Each half of a detachable wing on an unmanned aeroplane ends in a rib that closes it and takes part of the fuselage's weight. We need 40 a year, the same piece for left and right. Measure aft from the leading edge and up from the wing's flat underside. The chord is 340 mm and the section 12 per cent thick, within 0.9 mm skins. A 24 mm spar tube ends flush with the rib's outer face, centred 58 mm aft and 16 mm up. A 6 mm pin that keeps both halves at one angle passes 248 mm aft, 11 mm up. Against the inner face is glued a 10 mm thick wooden pad, from 73 to 244 mm aft. Its front 51 mm pulls down on the rib with about 290 N in a 3.8 g manoeuvre.

The rib is a flat profile with accurate holes, so it is laser-cut from 4 mm plywood. Plywood glues well to tube, pad and skins, and a symmetrical plate serves either wing when turned over.

It is full length, from the nose to 8 mm short of the trailing edge, because it closes the wing's end. The spar hole is 24.2 mm and the pin hole 6.2 mm, which leaves 0.1 mm all round for glue, or for play in the wing half where the pin slides.

The pad's pull of 290 N enters over 51 × 10 = 510 mm² of glue, at under 0.6 MPa. From there it must reach the spar and skins, so the web is not lightened. Two 12 mm holes are its only other openings. They are meant for leads, but none passes this rib, so they only leave the wing's end open and must be left out. The thinnest place beside a hole is below the spar, where about 2.7 mm of wood remains; there the glued skin and tube support it.

The model, in build123d:

```python
"""Root rib. y runs aft with the wing's leading edge at 852, so 58 mm aft is y = 910; z is up from the wing's flat underside."""

import math
from build123d import *

def sin(a):
    return math.sin(math.radians(a))


def cos(a):
    return math.cos(math.radians(a))


def angle(rise, run):
    return math.degrees(math.atan2(rise, run))


SKIN = 0.9
PLY = 3
THICK_PLY = 6
BOND = 0.1  # glue line
HALF_SPAN = 1500
ROOT_X = 1.5
ROOT_LE, ROOT_TE, TIP_LE, TIP_TE = 852, 1192, 803, 1066
NOSE_HEIGHT = 3.5  # the section, in per cent of the chord, after Clark Y
UPPER = [(0, NOSE_HEIGHT), (1.25, 5.4), (5, 7.7), (10, 9.3), (20, 10.9), (30, 11.2), (40, 10.9), (50, 10), (60, 8.6), (70, 6.7)]
LOWER = [(0, NOSE_HEIGHT), (1.25, 1.9), (5, 0.9), (10, 0.35), (20, 0)]
WING_FLOOR = SKIN + BOND
SWEEP = angle(ROOT_TE - TIP_TE, HALF_SPAN)
WEDGE = angle(UPPER[-1][1], (100 - UPPER[-1][0]) * cos(SWEEP)) / 2
SEAT_RIB_X, MIDDLE_RIB_X, BOOM_RIB_X, PANEL_RIB_X, SERVO_RIB_X, ROOT_RIB = 100, 225, (350, 402), (620, 860), (1130, 1280), 4
RIB_X = (SEAT_RIB_X, MIDDLE_RIB_X, *BOOM_RIB_X, *PANEL_RIB_X, *SERVO_RIB_X)
SPAR_Y = 910
SPAR_Z = 16
SPAR_D = 24
STRINGER_H = 8
NOTCH_W = 3.4
NOSE_DOWEL = 8
WING_ENDS = (ROOT_X + ROOT_RIB + 0.5, HALF_SPAN - PLY - 0.5)
STRINGERS = {  # skin, per cent of the chord, from x, to x
    "Long stringer": (UPPER, (10, 40, 50), *WING_ENDS), "Middle stringer": (UPPER, (30, 60), SEAT_RIB_X - PLY / 2, PANEL_RIB_X[0] + PLY / 2),
    "Short stringer": (LOWER, (28, 40, 52, 64), SEAT_RIB_X - 1, BOOM_RIB_X[0] + 1), "Panel stringer": (LOWER, (40, 60), BOOM_RIB_X[1] - 1, PANEL_RIB_X[1] + 1)}
CAP_RIBS, CAP_LAP = RIB_X[:-2], 3  # ribs notched for a strip between spar and upper skin; the root rib is not one of them
PIN_Y = 1100
PIN_Z = 11
PIN_D = 6
REAR_SPAR_W = 12
TAIL_LEAD_AT = (884, 13)
LEAD_HOLE = 12
AILERON_CHORD = 66
HINGE_GAP = 1


def patch(x0, x1, y0, y1, r=0, mode=Mode.SUBTRACT):
    with Locations(((x0 + x1) / 2, (y0 + y1) / 2)):
        if r:
            RectangleRounded(abs(x1 - x0), abs(y1 - y0), r, mode=mode)
        else:
            Rectangle(abs(x1 - x0), abs(y1 - y0), mode=mode)


def holes(spots, d):
    with Locations(*spots):
        Circle(d / 2, mode=Mode.SUBTRACT)


def outline(points, mode=Mode.ADD):
    turning = sum(a[0] * b[1] - a[1] * b[0] for a, b in zip(points, [*points[1:], points[0]]))
    Polygon(*(points if turning > 0 else points[::-1]), align=None, mode=mode)


def trailing(x):
    return ROOT_TE + (TIP_TE - ROOT_TE) * abs(x) / HALF_SPAN


def inner_chord(x):
    return trailing(x) - (ROOT_LE + (TIP_LE - ROOT_LE) * abs(x) / HALF_SPAN) - SKIN


def foil_points(x, table, out=0):
    """(y, z) along the inside of a skin, from the nose to where it runs straight; out moves them outward."""
    unit, up = inner_chord(x) / 100, 1 if table is UPPER else -1
    points = [Vector(trailing(x) - (100 - t) * unit, WING_FLOOR + h * unit) for t, h in table]
    curve = foil_curve(points, x, table)
    normals = [Vector(-1, NOSE_HEIGHT / 100), *(curve.tangent_at(p).rotate(Axis.Z, 90 * up) for p in points[1:])]
    return [tuple(p + n * out)[:2] for p, n in zip(points, normals)]


def foil_curve(points, x, table, place=Vector):
    """The spline through a section's points, square to the chord at the nose and tangent to the straight behind."""
    chord, (t, h), up = inner_chord(x), table[-1], 1 if table is UPPER else -1
    ways = [Vector(NOSE_HEIGHT / 100, 1) * (0.16 * up * chord), Vector(1, -h / (100 - t)) * (2 * chord * math.sqrt(t / 100))]
    return Edge.make_spline([place(Vector(p)) for p in points], [place(w) - place(Vector()) for w in ways],
                            parameters=[math.sqrt(t / 100) for t, _ in table], scale=False)


def wedge_end(x, distance):
    """The lower and upper (y, z) at which a cut square to the trailing wedge meets the skins."""
    slant = distance / cos(WEDGE)
    return [(trailing(x) - slant / cos(SWEEP), WING_FLOOR), (trailing(x) - slant * cos(2 * WEDGE) / cos(SWEEP), WING_FLOOR + slant * sin(2 * WEDGE))]


def rib_hole(x, t, h):
    """The (y, z) and diameter of a lightening hole at t per cent of the chord, where the section is h per cent deep."""
    depth = inner_chord(x) * h / 100
    return (trailing(x) - inner_chord(x) * (1 - t / 100), WING_FLOOR + depth / 2), round(depth - 12)


def rib_holes(x):
    """The ribs from the root to the tail boom have one small hole here, for a lead, though none passes the root rib; those farther out are lightened."""
    return [rib_hole(x, 45, 10.5), rib_hole(x, 55, 9.3)] if x > BOOM_RIB_X[1] else [(rib_hole(x, 55, 9.3)[0], LEAD_HOLE)]


def under_skin(x, table, t, depth):
    """The (y, z) that lies depth inside a skin at t per cent of the chord."""
    if table is LOWER:
        return Vector(trailing(x) - inner_chord(x) * (1 - t / 100), WING_FLOOR + depth)
    return Vector(foil_points(x, UPPER, -depth)[[row[0] for row in UPPER].index(t)])


def nose_centre(x):
    return Vector(foil_points(x, UPPER, -NOSE_DOWEL / 2 - BOND)[0])


CAP_FOOT = SPAR_Z + SPAR_D / 2
x = ROOT_X + ROOT_RIB / 2
thickness = ROOT_RIB
full = True
solid = False

upper, lower = (foil_curve(foil_points(x, table, -BOND / 2), x, table) for table in (UPPER, LOWER))
end = wedge_end(x, 8 if full else AILERON_CHORD + HINGE_GAP + REAR_SPAR_W + 0.2)
with BuildPart() as plate:
    with BuildSketch(Plane.YZ):
        with BuildLine():
            add([upper, lower])
            Polyline(lower @ 1, *end, upper @ 1)
        make_face()
        if not solid:
            holes([(SPAR_Y, SPAR_Z)], SPAR_D + 2 * BOND)
            for centre, d in rib_holes(x):
                holes([centre], d)
            if x < BOOM_RIB_X[1]:
                holes([TAIL_LEAD_AT], LEAD_HOLE)
        if full and not solid:
            holes([(PIN_Y, PIN_Z)], PIN_D + 2 * BOND)
        if not full:
            patch(TIP_LE - 10, nose_centre(x).X + NOSE_DOWEL / 2 + BOND, -10, 50)
        if x in CAP_RIBS:
            patch(SPAR_Y - THICK_PLY / 2 - BOND, SPAR_Y + THICK_PLY / 2 + BOND, CAP_FOOT + CAP_LAP, 50)
        for table, lines, start, stop in STRINGERS.values():
            for t in lines if start <= x <= stop else ():
                mouth, foot = (under_skin(x, table, t, depth) for depth in (-1, STRINGER_H + BOND / 2))
                side = (foot - mouth).normalized().rotate(Axis.Z, 90) * NOTCH_W / 2
                outline([tuple(p)[:2] for p in (mouth - side, mouth + side, foot + side, foot - side)], Mode.SUBTRACT)
    extrude(amount=thickness / 2, both=True)

result = plate.part
```
